Leads cross from a mast's foot into the housing of a robot's shoulder through a small window. The two metal faces are bolted down separately, and this part seals the joint between them.

- Window: a slot 18 x 9 mm with round ends, the same in both faces. It must stay open, as plugs are passed through it.
- Round it, one face has a rebate of 24 x 15 mm with round ends, 2 mm deep. The other face is flat.
- At assembly the flat face slides the last 8 mm straight towards the rebate until metal meets metal.
- The screws stand square to that motion, so they can't pull the joint together with much force.
- Rain and hosing, IP65; no movement in use.
- 40 a year.

The screws don't draw the faces together, so a fitter closes this joint by hand pressure. Solid rubber would push back too hard. Soft closed-cell EPDM foam seals at a low force and doesn't soak up water.

The sheet is 3 mm thick in a 2 mm rebate. It stands 1 mm proud and is squeezed by a third when the metal faces meet. The metal sets the squeeze, so the fitter can't overdo it.

The outline is 23.8 x 14.8 mm, 0.1 mm clear of the rebate all round, so it drops in without buckling. The opening is the window's own 18 x 9 mm, which leaves a sealing band 2.9 mm wide and nothing in the plugs' way.

It is cut by laser from flat sheet. Forty a year don't justify a punch.

CAD program (FreeCAD, mm):

```python
"""Window gasket. It lies in a rebate of the shoulder case, and the mast foot squeezes it until the two meet.."""

import FreeCAD as App
import Part
from FreeCAD import Vector

FOAM_T = 3
LEAD_WINDOW_AT = (-55, 231.5)
LEAD_WINDOW = (18, 9)
WINDOW_SEAL = 3


def lead_window(beyond=0):
    """Drawn flat on XY: x is the robot's y, and y the robot's z, so the piece lies away from the origin."""
    x, y = LEAD_WINDOW_AT
    length, width = (size + 2 * beyond for size in LEAD_WINDOW)
    r = width / 2
    s = length / 2 - r
    a = Vector(x - s, y - r, 0)
    b = Vector(x + s, y - r, 0)
    c = Vector(x + s, y + r, 0)
    d = Vector(x - s, y + r, 0)
    return Part.Face(Part.Wire([
        Part.LineSegment(a, b).toShape(),
        Part.Arc(b, Vector(x + s + r, y, 0), c).toShape(),
        Part.LineSegment(c, d).toShape(),
        Part.Arc(d, Vector(x - s - r, y, 0), a).toShape(),
    ]))


up = Vector(0, 0, FOAM_T)
gasket = lead_window(WINDOW_SEAL - 0.1).extrude(up).cut(lead_window().extrude(up))

result = gasket
Part.show(result)
```
